The flank skins of an underwater vehicle are 5 mm ASA sheet, curved to an inside radius of 227.5 mm. Between their edges they need support from a flat aluminium carrier, 190 mm wide, whose face lies 203 mm from the hull's axis. Design the rib that is bonded inside the skin and ties it to the carrier.

Shoulder screws stand in the carrier at four stations: at two of them one screw on its centreline, at the other two a pair 72 mm either side of it. Their shoulders are 7 mm in diameter and 6 mm long, their heads 11 mm across and 2.7 mm high, and they go in through 15 mm holes in the skin. Between a cool workshop and 70 °C in the sun the skin creeps up to 3.9 mm along the hull relative to the carrier, and must not buckle. Eight ribs per vehicle make 96 a year.

The skin has to be held down yet free to creep, so the rib moves with the skin and slides on the carrier. It is ASA like the skin: the two grow alike, and the bond between them isn't sheared by heat.

It is milled from 25 mm sheet: a laser would melt and char ASA this thick, and drive hydrogen cyanide out of it. The flat foot is 184 mm wide, inside the carrier's 190 mm. The crown follows the 227.5 mm radius and stands 24.5 mm high in the middle and 5 mm at the ends.

The mill then cuts three stepped slots along the hull. Each lets its screw move 4 mm either way. In the middle slot the lower step is 7.4 mm wide for the shoulder, and the upper 11.4 mm for the head. In all three the upper step's floor lies 5.8 mm above the foot. The 6 mm shoulder therefore bottoms on the carrier and leaves the rib 0.2 mm of play, so tightening can't clamp it. All three slots are cut in every rib, and one shape serves all four stations.

The two outer slots are wider: 8 mm for the shoulder and 12 mm for the head. ASA grows 0.066 mm per metre and degree more than the carrier, so from 20 to 70 °C the rib outgrows it by 0.24 mm at 72 mm from the middle. Slots as narrow as the middle one would leave 0.2 mm a side, and pinch a pair of screws by 0.04 mm just when the skin creeps furthest. The wider ones leave 0.5 mm a side, of which 0.26 mm remains at 70 °C.

The part in OpenSCAD (millimetres):

```openscad
// Skin rib. It is bonded to its skin, and slides with it on the carrier.
// The origin lies on the carrier's face, 203 mm from the hull's axis; y points outward, and z along the hull.

$fn = 96;

R = 232.5;
WALL = 5;
INNER = R - WALL;
SKIN_SLIDE = 4;
SLIDE_HEAD = [11, 2.7];
SLIDE_SHOULDER = 7;
RIB_SHOULDER = 6;
SLIDE_PLAY = 0.2;
CARRIER_Y = 197;
CARRIER_T = 6;
CARRIER_OUT = CARRIER_Y + CARRIER_T;
RIB_T = 25;
RIB_W = 184;
RIB_SCREW = 72;
RIB_ROOM = 0.6;  // the outer slots are wider by this much: at 70 C the rib outgrows the carrier by 0.24 mm there

// For a shoulder screw: the width and the floor, above its seat, of its head's well and of its way through.
function slide_slots(shoulder) = [
    [SLIDE_HEAD[0] + 2 * SLIDE_PLAY, shoulder - SLIDE_PLAY],
    [SLIDE_SHOULDER + 2 * SLIDE_PLAY, -1]
];

RIB_CROWN = INNER - CARRIER_OUT;
RIB_SLOTS = slide_slots(RIB_SHOULDER);

module rib_outline() {
    intersection() {
        translate([0, -CARRIER_OUT]) circle(INNER, $fn = 720);
        translate([-RIB_W / 2, 0]) square([RIB_W, 2 * RIB_CROWN]);
    }
}

// A slot along z, open outward from its floor.
module slot(width, floor_y) {
    hull()
        for (z = [-SKIN_SLIDE, SKIN_SLIDE])
            translate([0, floor_y, RIB_T / 2 + z])
                rotate([-90, 0, 0])
                    cylinder(d = width, h = RIB_CROWN + 1 - floor_y);
}

module rib() {
    difference() {
        linear_extrude(RIB_T) rib_outline();
        for (s = RIB_SLOTS) {
            slot(s[0], s[1]);
            for (x = [-RIB_SCREW, RIB_SCREW])
                translate([x, 0, 0]) slot(s[0] + RIB_ROOM, s[1]);
        }
    }
}

rib();
```
